We balance the weight of a vertical ram with air. The ram and what hangs on it weigh 24 kg. Your cylinder sits inside the ram and moves with it, while the piston hangs still on a 5 mm wire that passes up through the pressure space. Air is set to 3 bar.

The ram travels 1,384 mm, and may overrun by 12 mm at each end into its buffers. The piston is 28 mm long, its seal centred 9 mm above its lower end; its diameter will follow your bore. At the top, the cylinder enters a socket 15 mm deep in the ram's cap, which is bored to suit and closes it. The ram's hollow is 80 mm square, and a 6 mm cable runs down it, 38 mm off the axis. Every gram rides on a moving carriage. We need 20 a year.

The bore follows from the weight: 24 kg is 235 N, and at 0.3 MPa that needs 785 mm² beside the wire. A 32 mm bore gives π/4 × (32² − 5²) = 785 mm².

Drawn precision tube has a bore smooth enough for a seal, so the part is sawn to length without honing. But a square lower edge would cut the seal as the piston goes in, for the seal stands 0.3 mm proud of the bore all round. So that end has a lead-in 2 mm long at 15° to the axis, which opens the bore to 33 mm, with its edges smoothed. I take 6061-T6 of 38 × 32 mm. The 3 mm wall sees 0.3 × 16 / 3 = 1.6 N/mm² from the air, and the tube weighs 1.3 kg. It leaves 16 mm to the cable.

Length is 1,460 mm: 1,384 of travel, 28 of piston, 36 above the piston at the ram's lowest point and 12 below it at the highest. With the upper buffer fully pressed, the seal's middle is still 9 mm inside, 7 mm above the lead-in.

The lower end stays open, so air lifts the cap and not the tube. The joint in the socket carries only the tube and the seal's friction, so glue holds and seals it.

CAD program (CadQuery, mm):

```python
"""Balance cylinder. Drawn precision tube, open below."""

import cadquery as cq

CYLINDER = 32
CYLINDER_WALL = 3
CYLINDER_LENGTH = 1460
LEAD_IN = (33.07, 2)  # for the piston's seal: diameter at the lower end, and length; 15 degrees to the axis, edges smoothed

# half section, turned about the cylinder's axis
result = (
    cq.Workplane("XZ")
    .moveTo(CYLINDER / 2, 0)
    .lineTo(CYLINDER / 2 + CYLINDER_WALL, 0)
    .lineTo(CYLINDER / 2 + CYLINDER_WALL, -CYLINDER_LENGTH)
    .lineTo(LEAD_IN[0] / 2, -CYLINDER_LENGTH)
    .lineTo(CYLINDER / 2, -CYLINDER_LENGTH + LEAD_IN[1])
    .close()
    .revolve(360, (0, 0, 0), (0, 1, 0))
)
```
